The back of a prosthetic hand needs a removable cover over its circuit board. Datum: the palm's base; x to the fingers, y to the thumb, z to the back.

- Outer form: the hand's rounded outline, y -47 to 38 at its widest, top at z = 23.
- Neighbouring edges: a rubber strap ending at x = 10.9; rubber sides ending at z = 8.9; a metal knuckle piece along an arc through (87.5, 40), (83, -10), (73.5, -49).
- M2 screws come up through bars whose tops lie at z = 11, at (17, -4), (66.5, -4) and (66.5, 16).
- The board's top is at z = 13.7, x 21 to 63, y -30 to 27; leave 5 mm for components over its middle.
- A stick-on oval switch, 25 x 16 x 0.8 mm, lies flush at (57, -4.5). Its 5 mm tail goes inside 8 mm behind its centre.
- The rubber sides end in barbed flaps, x 36 to 78 by the thumb and 26 to 68 opposite. Measured inward from 1.5 mm inside the hand's outline, a flap's stem lies at 0.15 to 1.3 mm; its barb juts to 2.1 mm at z = 11, and the flap ends at z = 13. They must snap in and hold.
- Knocks, daily wear; 100 a year.

The flaps need a channel with an undercut along each flank. In a mould that means slides, which 100 covers a year would not repay, so the cover is printed in PA12.

It is a shell of 1.5 mm that follows the hand's outline, with narrow gaps to the strap, the rubber sides and the knuckle piece. Inside each flank runs a channel whose lip catches 0.7 mm of the flap's barb. The lip's lower edge is sloped, so the flap finds its way in.

Three 6 mm posts reach down to the bars at z = 11, with 3 mm holes for threaded inserts, because M2 threads cut in nylon would wear out with service.

The switch lies in a recess 0.8 mm deep, with 0.3 mm round it. That would leave only 0.7 mm of shell, so an oval pad behind it brings the floor to 2.2 mm, firm enough to press on. A slot of 1.2 x 5.8 mm passes the tail. Above the board, 6.3 mm stay free beneath that pad.

CAD program (build123d, mm):

```python
"""Back cover."""

import functools
import math
from bisect import bisect
from itertools import accumulate
from build123d import *

PALM_ROWS = [(0, -22, 22.5, -17.5, 17.5, (2.3, 2.3), 4), (6, -31, 28, -19, 20, (2.4, 2.4), 4), (14, -38.5, 33, -20, 22, (2.5, 2.5), 4), (24, -42, 36, -19.5, 23, (2.6, 2.6), 4),
             (42, -44, 38, -17.5, 23, (2.8, 2.8), 4), (70, -47, 38, -13, 23, (3.6, 3.5), 4), (92, -47, 38, -13, 23, (3.6, 3.5), 4)]
SKIN, SEAM_Z, STRAP = 1.5, 9, 11
SEAM = [(87.5, 40), (83, -10), (73.5, -49)]  # where the covers meet the knuckle chassis
FLAPS = {1: (36, 78), -1: (26, 68)}  # side, and from x to x
FLAP_CHANNEL = [(-0.6, 13.3), (2.3, 13.3), (2.3, 10.9), (1.4, 10.9), (1.4, 10), (2.2, 9.1), (3.3, 9.1), (3.3, 14.3), (-0.6, 14.3)]
KEY_AT, KEY_L, KEY_W, KEY_T, TAIL_X, TAIL_W = (57, -4.5), 25, 16, 0.8, -8, 5
SPAR_Z = (-5, 11)
THUMB_SPAR = (16, 6)
PALM_SPAR = (-4, 5)
COVER_SCREWS = [(17, PALM_SPAR[0]), (66.5, PALM_SPAR[0]), (66.5, THUMB_SPAR[0])]


def section(x, y0, y1, z0, z1, n, mid, slope, side):
    """The outline across X at x: y0 to y1 wide at height mid, z0 to z1 high. n: 2 an ellipse, 3 full, 6 nearly square; (above, below) if they differ. Both halves lean in from mid by slope, the draft."""
    y, half, edges = (y0 + y1) / 2, (y1 - y0) / 2, []
    for high, power in zip((z1 - mid, z0 - mid), n if isinstance(n, tuple) else (n, n)):
        if abs(high) < 1e-6:
            edges.append(Edge.make_line((x, y1, mid), (x, y0, mid)))
            continue
        lean = min(slope * abs(high), 0.6 * half)
        turns = [k * math.pi / 400 for k in range(401)]
        rise = [abs(math.sin(t)) ** (2 / power) if 0 < k < 400 else 0 for k, t in enumerate(turns)]
        fine = [Vector(x, y + (half - lean * r) * math.copysign(abs(math.cos(t)) ** (2 / power), math.cos(t)), mid + high * r) for t, r in zip(turns, rise)]
        run = [0, *accumulate((b - a).length for a, b in zip(fine, fine[1:]))]
        spots = [(bisect(run, s := run[-1] * k / 12) - 1, s) for k in range(1, 12)]
        points = [fine[0], *(fine[i] + (fine[i + 1] - fine[i]) * ((s - run[i]) / (run[i + 1] - run[i])) for i, s in spots), fine[-1]]
        ways = [Vector(0, -lean, way * high).normalized() * (run[-1] / 12) for way in (1, -1)]
        edges.append(Edge.make_spline(points, ways, parameters=list(range(13)), scale=False))
    return Wire([edges[side < 0], Edge.make_line((x, y0, mid), (x, y1, mid))] if side else edges)


def rounded(s, depth, how):
    """Rows that close the end s over depth: a "dome", a barrel about "y" or "z" (which narrows at its tip, for draft), or "flat" with an edge of that radius."""
    x, y0, y1, z0, z1, n, mid = s
    y, out = (y0 + y1) / 2, []
    for f in (0.12, 0.2, 0.3, 0.4, 0.5, 0.6, 0.7, 0.8, 0.87, 0.93, 0.97, 0.99, 1):
        fy, fz = {"dome": (f, f), "y": (1, f), "z": (f, 1 - (1 - f) ** 4 * 1.3), "flat": (1, 1)}[how]
        edge = abs(depth) * (1 - f) * (how == "flat")
        out.append((x + depth * (1 - math.sqrt(1 - f * f)), y + (y0 - y) * fy + edge, y + (y1 - y) * fy - edge, mid + (z0 - mid) * fz + edge, mid + (z1 - mid) * fz - edge, n, mid))
    return out


def even(rows):
    """Rows at even steps, on curves that pass through the given ones and never overshoot them: a loft through uneven sections bulges."""
    flat = [(*r[:5], *(r[5] if isinstance(r[5], tuple) else (r[5], r[5])), r[6]) for r in rows]
    steps = [math.hypot(b[0] - a[0], max(abs(v - u) for u, v in zip(a[1:5], b[1:5]))) for a, b in zip(flat, flat[1:])]
    rates = [[(v - u) / h for u, v in zip(a, b)] for a, b, h in zip(flat, flat[1:], steps)]
    slopes = [rates[0], *([2 * p * q / (p + q) if p * q > 0 else 0 for p, q in zip(a, b)] for a, b in zip(rates, rates[1:])), rates[-1]]
    out, count = [], min(max(round(sum(steps) / 15), 20), 40)
    for i in range(count):
        s, k = i * sum(steps) / (count - 1), 0
        while k < len(steps) - 1 and s > steps[k]:
            s, k = s - steps[k], k + 1
        t, h = s / steps[k], steps[k]
        r = [(1 + 2 * t) * (1 - t) ** 2 * a + t * (1 - t) ** 2 * h * p + t * t * (3 - 2 * t) * b + t * t * (t - 1) * h * q for a, b, p, q in zip(flat[k], flat[k + 1], slopes[k], slopes[k + 1])]
        out.append((*r[:5], (r[5], r[6]), r[7]))
    return out


def laid(rows, wall, start, end, past):
    rows = [(*r[:5], r[5] if len(r) > 5 else 2.5, r[6] if len(r) > 6 else (r[3] + r[4]) / 2) for r in rows]
    if wall:
        slope = lambda k, i: (rows[min(k + 1, len(rows) - 1)][i] - rows[max(k - 1, 0)][i]) / (rows[min(k + 1, len(rows) - 1)][0] - rows[max(k - 1, 0)][0])
        rows = [(r[0], *(r[i] + wall * math.hypot(1, slope(k, i)) * (1 if i % 2 else -1) for i in range(1, 5)), *r[5:]) for k, r in enumerate(rows)]
    for way, how in ((1, start), (-1, end)):
        first, rest = (rows[0], rows[1:]) if way > 0 else (rows[-1], rows[-2::-1])
        first = (first[0] + way * (wall if how else -past * bool(wall)), *first[1:])
        rows = ((rounded(first, way * max(how[0] - wall, 1), how[1]) if how else [first]) + rest)[::way]
    return even(rows)


def body(rows, wall=0.0, start=None, end=None, side=0, past=1.0, draft=1.5, at=Plane.XY):
    """A smooth solid along X through rows (x, y0, y1, z0, z1, n, mid); n and mid may be left off; mid = z0 (a flat bottom) is for solid bodies with square or dome ends only.
    start, end: (depth, "dome", "y", "z" or "flat") closes that end inside the first or last x, round or with an edge radius, and the next row lies further in than depth; None cuts it square and leaves it open.
    With wall: the room inside, which runs past an open end. side: 1 or -1 gives only what lies above or below mid; a room then reaches 1 past it, so that a half shell is the one less the other. at: where X, Y and Z lie."""
    rows = [(*r[:6], r[6] - side * bool(wall)) for r in laid(rows, wall, start, end, past)]
    near = [(rows[max(k - 1, 0)], rows[min(k + 1, len(rows) - 1)]) for k in range(len(rows))]
    steep = [min(math.hypot(1, max(abs(b[1] - a[1]), abs(b[2] - a[2])) / (b[0] - a[0])), 4) for a, b in near]
    return Solid.make_loft([at * section(*r, math.tan(math.radians(draft)) * s, side) for r, s in zip(rows, steep)])


def box(x, y, z):
    """The block between three pairs of bounds."""
    return Solid.make_box(x[1] - x[0], y[1] - y[0], z[1] - z[0], Plane(origin=(x[0], y[0], z[0])))


def rod(d, start, end):
    way = Vector(end) - Vector(start)
    return Solid.make_cylinder(d / 2, way.length, Plane(origin=start, z_dir=way))


def row_at(rows, x):
    k = min(bisect([r[0] for r in rows], x), len(rows) - 1)
    a, b = rows[k - 1], rows[k]
    mix = lambda u, v: tuple(map(mix, u, v)) if isinstance(u, tuple) else u + (v - u) * (x - a[0]) / (b[0] - a[0])
    return mix(a, b)


KEY = Pos(*KEY_AT, PALM_ROWS[-1][4] - KEY_T)


@functools.cache
def palm(wall=0.0):
    return body(PALM_ROWS, wall, draft=0)


def behind_seam(gap):
    with BuildPart() as room:
        with BuildSketch(Plane.XY.offset(-100)):
            with BuildLine():
                arc = ThreePointArc(*[(x - gap, y) for x, y in SEAM])
                Polyline(arc @ 1, (-20, SEAM[2][1]), (-20, SEAM[0][1]), arc @ 0)
            make_face()
        extrude(amount=200, dir=(0, 0, 1))
    return room.part


def along_sides(outline):
    """A strip of this section along the inside of each flank of the palm."""
    rows = laid(PALM_ROWS, SKIN, None, None, 1)

    def inside(x, side, depth, z):
        _, y0, y1, _, top, (power, _), mid = row_at(rows, x)
        return x, (y0 + y1) / 2 + side * ((y1 - y0) / 2 * (1 - ((z - mid) / (top - mid)) ** power) ** (1 / power) - depth), z

    return [Solid.make_loft([Wire.make_polygon([inside(x0 + (x1 - x0) * k / 7, side, *point) for point in outline]) for k in range(8)]) for side, (x0, x1) in FLAPS.items()]


board_top = SPAR_Z[1] + 0.1
with BuildPart() as cover:
    add(palm() - palm(SKIN))
    add(behind_seam(0.15) & box((STRAP + 0.1, 99), (-60, 60), (SEAM_Z + 0.1, 40)), mode=Mode.INTERSECT)
    add(along_sides(FLAP_CHANNEL))
    add([rod(6, (x, y, board_top - 0.1), (x, y, 30)) & palm(SKIN / 2) for x, y in COVER_SCREWS])
    add([rod(3, (x, y, board_top - 1), (x, y, board_top + 5)) for x, y in COVER_SCREWS], mode=Mode.SUBTRACT)  # for M2 inserts
    with BuildSketch(Plane(KEY).offset(-2.2)):  # seat of the oval switch
        Ellipse(KEY_L / 2 + 2.5, KEY_W / 2 + 2.5)
    extrude(amount=2.1)
    with BuildSketch(Plane(KEY)):
        Ellipse(KEY_L / 2 + 0.3, KEY_W / 2 + 0.3)
    extrude(amount=3, mode=Mode.SUBTRACT)
    add(KEY * box((TAIL_X - 0.6, TAIL_X + 0.6), (-TAIL_W / 2 - 0.4, TAIL_W / 2 + 0.4), (-3, 1)), mode=Mode.SUBTRACT)  # way of its tail

result = cover.part
```
